Two matched angular-contact bearings, each 15 mm across and 5 mm wide, hold a ball screw in a bearing block. We need the piece that clamps their outer rings.

Measure from the screw's axis and the block's end face. The bearing bore is 9.8 mm deep, so the pair stands 0.2 mm proud. The end face of the outer ring runs from 12.4 to 15 mm diameter. Inside it, an 8.9 mm inner ring and the screw's 8.5 mm collar turn.

The block has four M3 threads, 14 mm apart across and 15 mm apart in height. They lie between two cheeks 24 mm apart, which stand out 5.2 mm and are the hard stop for the nut bracket. At the stop, the nut's screw heads are only 1.35 mm from the plane of the cheeks' ends. The surface under the block is 12 mm below the axis.

The screw pushes or pulls with up to 340 N. Clean room; 200 a year.

Nothing may stand more than 1.35 mm past the cheeks, or the nut's screws could strike it. With the bearings 0.2 mm proud, a 5 mm cap ends exactly level with the cheeks, and its four M3 screws are countersunk.

The cap is milled from 6061-T6, 22 mm wide and 23 mm high. That leaves 1 mm to each cheek and 0.5 mm to the surface below. The 13 mm bore lets the cap press on the outer ring only and keeps it about 2 mm clear of the turning inner ring.

The 0.2 mm gap means that the screws load the bearings and not the block's face. At 0.4 N·m each, they clamp with 4 × 0.4 / (0.2 × 0.003) = 2,700 N, well above the 340 N thrust.

This makes the cap a highly stressed part for its size. I estimate 171 MPa against a yield of 240, which is still to be tested.

The model, in OpenSCAD:

```openscad
// Bearing cap. The screw's axis is x = y = 0, with x across and y up.
// z = 0 is the face on the bearings, 0.2 mm out from the block's end face; z points away from the block.

$fn = 96;
eps = 0.01;

CLEAR = 3.4;
SUNK_HEAD = 6.72;
BEARING_LIP = 13;
CAP_T = 5;
CAP = [22, 23];
CAP_RADIUS = 3.5;
CAP_SCREWS = [for (x = [-7, 7], y = [-7.5, 7.5]) [x, y]];

module rounded(size, radius) {
    offset(r = radius)
        offset(delta = -radius)
            square(size, center = true);
}

// Screw hole down through the cap, with a 90 degree countersink at its top face
module countersunk() {
    sink = (SUNK_HEAD - CLEAR) / 2;
    translate([0, 0, -eps])
        cylinder(d = CLEAR, h = CAP_T + 2 * eps);
    translate([0, 0, CAP_T - sink])
        cylinder(r1 = CLEAR / 2, r2 = SUNK_HEAD / 2 + eps, h = sink + eps);
}

module cap() {
    difference() {
        linear_extrude(CAP_T)
            rounded(CAP, CAP_RADIUS);
        translate([0, 0, -eps])
            cylinder(d = BEARING_LIP, h = CAP_T + 2 * eps);
        for (p = CAP_SCREWS)
            translate(p)
                countersunk();
    }
}

cap();
```
